- Leads titrant from a burette's PTFE valve block into the side arm's tube, and carries the arm.
- Millimetres outward from the floor of the block's bore.
- Block: bore 10.5, 7.4 deep; 2 mm passage; O-ring 2.5 × 1.5 on the floor. Two 2.5 mm pins cross at 3.4, centred 5 above and below the axis.
- Housing: opening 10.9, surface at 9.
- Union nut: slipped on first; lip hole 10.8, bearing at 11.3; thread 12.9 inside.
- Arm: butts at 14.5, with cheeks 9.7 apart reaching 1.6 back; its tip must point down.
- Tube: 3 outside, 2 bore, gripped by a ferrule 4.8 across, tapering to 4.1, 2 long.
- Load: 10 N down at the tip, 144 out; 4.2 bar at stall (estimate).
- Acid, alkali, ethanol. 2,000 a year.

A push on the arm's tip bends this piece hardest where it leaves the block: 10 N × 137 mm = 1.37 N m. On a 10.6 mm shank with a 3.1 mm bore that is about 12 MPa. PVDF carries it and is stiffer than PTFE; its life in alkali is to be tested. The fitting is turned from rod, and grooves and flats are milled.

- **Hold.** The shank is 0.08 mm tight in its bore. Two grooves, 1.5 mm deep, take the cross pins, which stop it from pulling out or turning.
- **Seal.** A recess 1.2 mm deep in the nose squeezes the 1.5 mm O-ring by a fifth.
- **Collar.** At 12.7 mm it passes inside the nut's thread and catches the nut's lip.
- **Flats.** They are 9.6 mm apart, fit between the arm's cheeks and keep the tip pointing down.
- **Tube.** It enters 8 mm deep, through a seat shaped to the ferrule. The 2 mm passage matches its bore, so there is no step.

The model, in CadQuery:

```python
"""Outlet fitting."""

import cadquery as cq

TIGHT = 0.04
PASSAGE = 2
SHANK_D = 10.5
FITTING_L = 14.5
GLAND_D = 5.6
TUBE_SOCKET = 8
FITTING = [(SHANK_D / 2 - 0.3, 0), (SHANK_D / 2 + TIGHT, 0.6), (SHANK_D / 2 + TIGHT, 11.3), (6.35, 11.3), (6.35, FITTING_L)]
CROSS_D = 2.5
CROSS_AT = 3.4
CROSS_APART = 10
FLATS, FLATS_L = 9.6, 1.8  # on the fitting's collar; they keep the tip pointing down
UNION_D = 17
TUBE_D = 3
SLIP_D = TUBE_D + 0.1
FERRULE = [(2.4, 0), (2.4, -1), (2.05, -2)]  # r, z from its back, and of its seats
SEAL_GAP = 1.2


def turned(contour):
    """The solid that an outline of (r, z) sweeps about z."""
    points = [(0, contour[0][1]), *contour, (0, contour[-1][1])]
    return cq.Workplane("XZ").polyline(points).close().revolve(360, (0, 0), (0, 1))


crosses = (
    cq.Workplane("XY", origin=(0, 0, CROSS_AT))
    .rarray(1, CROSS_APART, 1, 2)
    .box(SHANK_D, CROSS_D, CROSS_D)
)
flats = (
    cq.Workplane("XY", origin=(0, 0, FITTING_L - FLATS_L))
    .rarray(1, 2 * FLATS, 1, 2)
    .box(UNION_D, FLATS, FLATS_L, centered=(True, True, False))
)

fitting = (  # z from its nose
    turned(FITTING)
    .faces("<Z").workplane().hole(GLAND_D, SEAL_GAP)
    .cut(crosses)
    .faces(">Z").workplane().hole(PASSAGE)
    .faces(">Z").workplane().hole(SLIP_D, TUBE_SOCKET)
    .cut(turned(FERRULE).translate((0, 0, FITTING_L)))
    .cut(flats)
)

result = fitting
```
